- Lower length of the two-part pole of a jewellery stand. The customer joins the lengths by hand.
- Datum: its foot, level with the underside of a 2.66 mm steel base plate, in a 6.5 mm hole. It stays there for good.
- The upper length is a 6.35 mm rod whose shoulder must land 254 mm above the datum.
- Below that shoulder the upper length has a 4.45 mm pilot, 7 mm long, then a 3 mm neck, then an M4 thread from 8.5 to 14.5 mm.
- A clasp with a 6.65 mm bore slides along both lengths and over the seam. Paint adds 0.08 mm to the surface.
- Bending: 0.8 N m at the seam, 0.9 N m at the foot.
- 20,000 a year.

The clasp must cross the seam, so this length is the same 6.35 mm rod as its partner, in S235 steel, 254 mm long. It is welded into the base.

Everything else is at the top, on the axis, and is made in one chucking:
- A 4.5 mm seat, 7.5 mm deep, takes the pilot with 0.05 mm of play and keeps the rods in line. It is 0.5 mm deeper than the pilot, so the shoulders meet first.
- The M4 thread runs from 8 to 16 mm deep, 1.5 mm past the stud's end.
- The tapping hole goes to 18.5 mm, over three pitches further, for the tap's lead.

The wall round the seat is 0.93 mm. Bending there gives 800 / 18.8 = 43 MPa. The mouth has 0.2 mm chamfers. Face, seat and thread are masked from paint, so that the joint closes on bare steel.

The part in OpenSCAD (millimetres):

```openscad
// Lower pole. Plain rod; the socket at its top is a reamed seat with a thread below it.

$fn = 96;

PAD_T = 1;
POLE_D = 6.35;
SEAM_Z = 255;
SEAM_EDGE = 0.2;
SOCKET_D = 4.5;  // reamed seat for the pilot
SOCKET_L = 7.5;
STUD_D = 4;
STUD_PITCH = 0.7;
SOCKET_DRILL = 4.3;
SOCKET_DRILL_L = 8;
SOCKET_THREAD = 16;
SOCKET_DEPTH = 18.5;
DRILL_POINT = 118;
LOWER_POLE_L = SEAM_Z - PAD_T;

core = (STUD_D - STUD_PITCH) / 2;
drill_point = core / tan(DRILL_POINT / 2);

module pole() {
    rotate_extrude()
        polygon([
            [0, 0],
            [POLE_D / 2, 0],
            [POLE_D / 2, LOWER_POLE_L - SEAM_EDGE],
            [POLE_D / 2 - SEAM_EDGE, LOWER_POLE_L],
            [SOCKET_D / 2 + SEAM_EDGE, LOWER_POLE_L],
            [SOCKET_D / 2, LOWER_POLE_L - SEAM_EDGE],
            [SOCKET_D / 2, LOWER_POLE_L - SOCKET_L],
            [SOCKET_DRILL / 2, LOWER_POLE_L - SOCKET_L],
            [SOCKET_DRILL / 2, LOWER_POLE_L - SOCKET_DRILL_L],
            [STUD_D / 2, LOWER_POLE_L - SOCKET_DRILL_L],
            [STUD_D / 2, LOWER_POLE_L - SOCKET_THREAD],
            [core, LOWER_POLE_L - SOCKET_THREAD],
            [core, LOWER_POLE_L - SOCKET_DEPTH],
            [0, LOWER_POLE_L - SOCKET_DEPTH - drill_point],
        ]);
}

pole();
```
